- Stands across the inside of a hollow plastic guard ring and keeps its section in shape.
- Datum: radius from the ring's axis, z from the seam between its upper and lower halves.
- Outside of the ring: radius 635 to 770 mm at the seam, drawn in by 3 mm a side at the top (z 60) and the bottom (z −54). Corner radii, inner and outer: 45 and 40 mm at the top, 18 and 22 mm at the bottom.
- The ring's wall is 1.5 mm ASA, cemented to this part all round.
- Behind each seam runs a strip 24 mm high, which fills the depth from 2.2 to 3.2 mm under the ring's outside.
- Air must pass along the ring, so that it can breathe as the sun warms it.
- 48 a year.

This is a flat frame that copies the ring's inside, so I laser it from 3 mm ASA sheet. It is the same plastic as the wall, which suits the cement, and a 3 mm edge gives the joint some width.

The outline lies 1.6 mm under the ring's outside: 1.5 mm of wall and 0.1 mm of cement. It follows both halves in one piece, so the diaphragm also lines them up while the seam sets.

At the seam, notches on the inner and outer side let the strips pass. They reach 3.3 mm under the ring's outside and are 24.4 mm high, which leaves 0.1 mm behind a strip and 0.2 mm above and below it. The strips rest in them during cementing.

The middle is cut out and leaves a frame 12.4 mm wide, or 10.7 mm at the notches. That saves weight and lets the air through.

CAD program (CadQuery, mm):

```python
"""Diaphragm, laid flat: X is the radius from the ring's axis, Y the brief's z from the seam, Z the thickness."""

from math import copysign
import cadquery as cq

GUARD_IN, GUARD_OUT, GUARD_LOW, GUARD_TOP = 635, 770, -54, 60
GUARD_DRAFT = 3
GUARD_CORNERS = {GUARD_LOW: (18, 22), GUARD_TOP: (45, 40)}  # inner and outer radius
STRIP_W = 24
STRIP_T = 1
STRIP_DEPTH = 2.2
DIAPHRAGM_W = 14
SKIN = 1.5
BOND, SEAM_GAP = 0.1, 0.2  # glue line; play above and below a strip
FORMER_T = 3


def plate(corners, thickness):
    """A flat piece on z = 0 from corners (u, v) or (u, v, radius)."""
    piece = cq.Workplane("XY").polyline([c[:2] for c in corners]).close().extrude(thickness)
    for u, v, radius in (c for c in corners if len(c) == 3):
        corner = cq.selectors.NearestToPointSelector((u, v, thickness / 2))
        piece = piece.edges(corner).fillet(radius)
    return piece


def guard_half(z, depth=0):
    """The ring's section above or below the seam, at a depth under its outside."""
    (inner, outer), level = GUARD_CORNERS[z], z - copysign(depth, z)
    return [
        (GUARD_IN + depth, 0),
        (GUARD_IN + GUARD_DRAFT + depth, level, inner - depth),
        (GUARD_OUT - GUARD_DRAFT - depth, level, outer - depth),
        (GUARD_OUT - depth, 0),
    ]


def guard_section(depth=0):
    return guard_half(GUARD_LOW, depth) + guard_half(GUARD_TOP, depth)[2:0:-1]


strips = (
    cq.Workplane("XY")
    .pushPoints([(GUARD_IN, 0), (GUARD_OUT, 0)])
    .rect(2 * (STRIP_DEPTH + STRIP_T + BOND), STRIP_W + 2 * SEAM_GAP)
    .extrude(FORMER_T)
)

result = (
    plate(guard_section(SKIN + BOND), FORMER_T)
    .cut(strips)
    .cut(plate(guard_section(DIAPHRAGM_W), FORMER_T))
)
```
